This hub carries a robot's wrist and rolls it about the forearm's axis. Datum is the face where the wrist bolts on, 96 mm across; distances run back into the forearm. The wrist has a 76 mm pilot bore, 4 mm deep, four M5 screws on an 85 mm circle, 22° either side of the vertical, and a 4 mm dowel on the same circle, on the horizontal. Behind the face come a 58 mm shaft seal (10 to 18 mm), two ball bearings 50 × 72 × 12 mm (19 to 31 and 47 to 59 mm) and an M50 × 1.5 lock nut, 11 mm wide. A drive tube, 35 mm outside with a 4 mm key, enters from behind and ends 42 mm from the face. A second shaft runs through it, and its 25 × 42 × 9 mm bearing sits 5 to 14 mm ahead of the face. The fixed housing round the two bearings has a 3 mm dimple on top, 13 mm behind the face; one in the hub's rim must line up with it when the roll axis stands at zero. Peak roll torque is 40 N m, static bending about 40 N m. 400 a year.

All interfaces lie on one axis, so the hub is turned. Heat-treated 42CrMo4 gives a firm bearing seat and a seal track that can be ground.

Outside, the steps rise toward the wrist: M50 thread, 50 mm journal, 58 mm seal track, 96 mm flange. Seal, bearings and nut can all go on from behind.

The flange is 8 mm thick and tapped through for the M5 screws. A pilot 3.5 mm high centres the wrist. At 6 kN a screw and a friction of 0.12, they hold 4 × 6 × 0.12 × 42.5 = 122 N m, three times the roll torque.

The bore is 35 mm for the drive tube, which is shrunk in over its key. The keyway is broached right through. Beside it, 4.5 mm of wall is left at the thread's undercut.

A 42 mm seat in the nose holds the inner shaft's bearing.

The part in CadQuery (millimetres):

```python
"""Wrist hub. z = 0 is the wrist's centre and z points toward the wrist, so the face on which it bolts lies at z = -124; y points up."""

import math
import cadquery as cq

FOREARM = 870
LEAD = 0.5  # lead-in chamfer
K6 = 0.01
SLIP = 0.05
N7 = 0.01
SHIM_T = 0.5
KEY_WIDTH, KEY_IN_HUB = 4, 1.8
TUBE_D = 96
GEAR_MODULE, PINION_TEETH, WHEEL_TEETH = 1, 48, 96  # gears inside the wrist; their centre distance sets where the hub's nose ends
CROSS_X = -GEAR_MODULE * (PINION_TEETH + WHEEL_TEETH) / 2
WRIST_REAR, WRIST_CIRCLE, WRIST_PILOT = -124, 85, 76
LARGE_MITRE_BACK = 37.5


def polar(r, angle):
    return (r * math.cos(math.radians(angle)), r * math.sin(math.radians(angle)))


def stepped(start, steps, inside=False):
    """The (radius, level) corners along steps of (diameter, up to), with a lead-in on each standing edge."""
    way, corners = (-1 if inside else 1), []
    for k, (d, end) in enumerate(steps):
        r = d / 2
        before = way * (d - steps[k - 1][0]) / 2 if k else 1
        after = way * (d - steps[k + 1][0]) / 2 if k + 1 < len(steps) else 1
        first, last = (LEAD * (rise > 0.8) for rise in (before, after))
        corners += [(r - way * first, start), (r, start + first)] if first else [(r, start)]
        corners += [(r, end - last), (r - way * last, end)] if last else [(r, end)]
        start = end
    return corners


WRIST_SCREWS = [polar(WRIST_CIRCLE / 2, a + b) for a in (90, 270) for b in (-22, 22)]
WRIST_DOWEL = [(WRIST_CIRCLE / 2, 0)]
HUB_REAR, APEX_X = -196, FOREARM + CROSS_X
ROLL_BEARINGS, HUB_FLANGE = (-183, -155), WRIST_REAR - 8
HUB_NOSE = APEX_X - LARGE_MITRE_BACK - SHIM_T - FOREARM
OUTSIDE = [(50, -185), (47.6, -182.5), (50 + K6, ROLL_BEARINGS[1] + 12), (58, HUB_FLANGE), (TUBE_D, WRIST_REAR), (WRIST_PILOT - SLIP, WRIST_REAR + 3.5), (50, HUB_NOSE - 0.5)]
INSIDE = [(35, HUB_NOSE - 9), (42 - N7, HUB_NOSE - 0.5)]

hub = (
    cq.Workplane("XZ")
    .polyline(stepped(HUB_REAR, OUTSIDE) + stepped(HUB_REAR, INSIDE, inside=True)[::-1])
    .close()
    .revolve(360, (0, 0, 0), (0, 1, 0))
)

# Broached along the bore, toward +x.
keyway = cq.Workplane("XY", origin=(0, 0, HUB_REAR)).box(
    INSIDE[0][0] / 2 + KEY_IN_HUB, KEY_WIDTH, HUB_NOSE - HUB_REAR, centered=(False, True, False)
)

# wrist screws and dowel, through the flange
flange = cq.Workplane("XY", origin=(0, 0, HUB_FLANGE))
screws = flange.pushPoints(WRIST_SCREWS).circle(5 / 2).extrude(8)
dowel = flange.pushPoints(WRIST_DOWEL).circle(4 / 2).extrude(8)

# A dimple that lines up with its fellow across a joint in the calibration position.
sync_mark = cq.Workplane("XZ", origin=(0, TUBE_D / 2 - 2, HUB_FLANGE + 4)).circle(3 / 2).extrude(-4)

result = hub.cut(keyway).cut(screws).cut(dowel).cut(sync_mark)
```
